This piece closes the bottom of a lid dispenser. Cup lids, 118 mm across, lie stacked in an upright plastic tube, and the piece must carry the stack yet let go of the lowest lid when a finger pulls it down.

The ABS tube is 134 mm outside with a 3 mm wall, and square at the end. Its back stands 4 mm off a flat sheet-metal panel, so nothing may stick out further than that. It will be pulled at all day and wiped with detergent. The stack weighs under 10 N.

Count on 6,000 a year.

Holding and letting go is a matter of a small overlap. Two lips at the sides leave an opening of about 112 mm, so a 118 mm lid rests on 3 mm at each side and flexes past when pulled. The lips stand on wall segments, with the front and back between them cut away.

A finger reaches the lowest lid through an arch about 38 mm wide at its foot. There is an arch at the back too, so the piece can go on either way round.

The upper part is a socket 27 mm deep. It starts 0.35 mm larger in radius than the tube and tapers to 0.05, so the tube enters easily, centres itself and is cemented. The tube's end stands on a shoulder 3 mm thick. This shoulder reaches 2 mm inside the tube's 128 mm bore. A lid has 5 mm of play to each side in the tube, so one that lies against the wall would catch on a flat ledge by 2 mm and could hang the stack up above the lips. The shoulder's inner top edge therefore has a bevel of 2 mm at 45°, which leads the lids in and leaves the tube's 3 mm wall its full seat. The outside is 3.2 mm larger in radius than the tube, which leaves 0.8 mm to the panel.

It is injection moulded in ABS, which bonds to the tube with solvent cement. Walls are close to 3 mm throughout.

The model, in CadQuery:

```python
"""Large collar. Two lips carry the stack of cup lids, and a finger reaches the lowest one through the arch."""

import cadquery as cq

WALL = 3
LARGE = 134
SOCKET = 27


def turned(*points):
    """A solid of revolution about Z from its half section (x, z)."""
    return cq.Workplane("XZ").polyline(points).close().revolve(360, (0, 0, 0), (0, 1, 0))


def collar_room(d):
    r = d / 2
    return turned(
        (0, 0), (r + 0.35, 0), (r + 0.05, -SOCKET),
        (r - WALL, -SOCKET), (r - 5, -SOCKET - 2),  # a bevel from the tube's bore leads the lids in
        (r - 6, -48), (r - 11, -49), (r - 11.2, -52), (0, -52),
    )


d = LARGE

r, lug, band = d / 2, 0.21 * d, SOCKET + WALL

half = [(lug + 2, -band), (lug, -60), (lug - 9, -60), (lug - 14, -band - 2)]
legs = (
    cq.Workplane("XZ")
    .polyline(half + [(-x, z) for x, z in half[::-1]])
    .close()
    .extrude(d, both=True)
)
legs = legs.edges("|Y").edges(">>Z[1]").fillet(8)
legs = legs.faces("<Z").edges("|Y").fillet(3)
lugs = turned((r - 0.5, -band), (r + 2.8, -band), (r + 2.4, -61), (r - 0.1, -61)).intersect(legs)

collar = turned((0, 0), (r + 3.2, 0), (r + 2.8, -band), (r - 2.4, -band), (r - 3.2, -52), (0, -52))
collar = collar.faces(">Z").edges("%CIRCLE").fillet(1)
collar = collar.faces("<Z").edges("%CIRCLE").fillet(2)

opening = (
    cq.Workplane("XZ")
    .polyline([(-lug - 2.5, -band), (lug + 2.5, -band), (lug + 5, -53), (-lug - 5, -53)])
    .close()
    .extrude(d, both=True)
)
collar = collar.cut(opening).cut(collar_room(d)).union(lugs)

result = collar
```
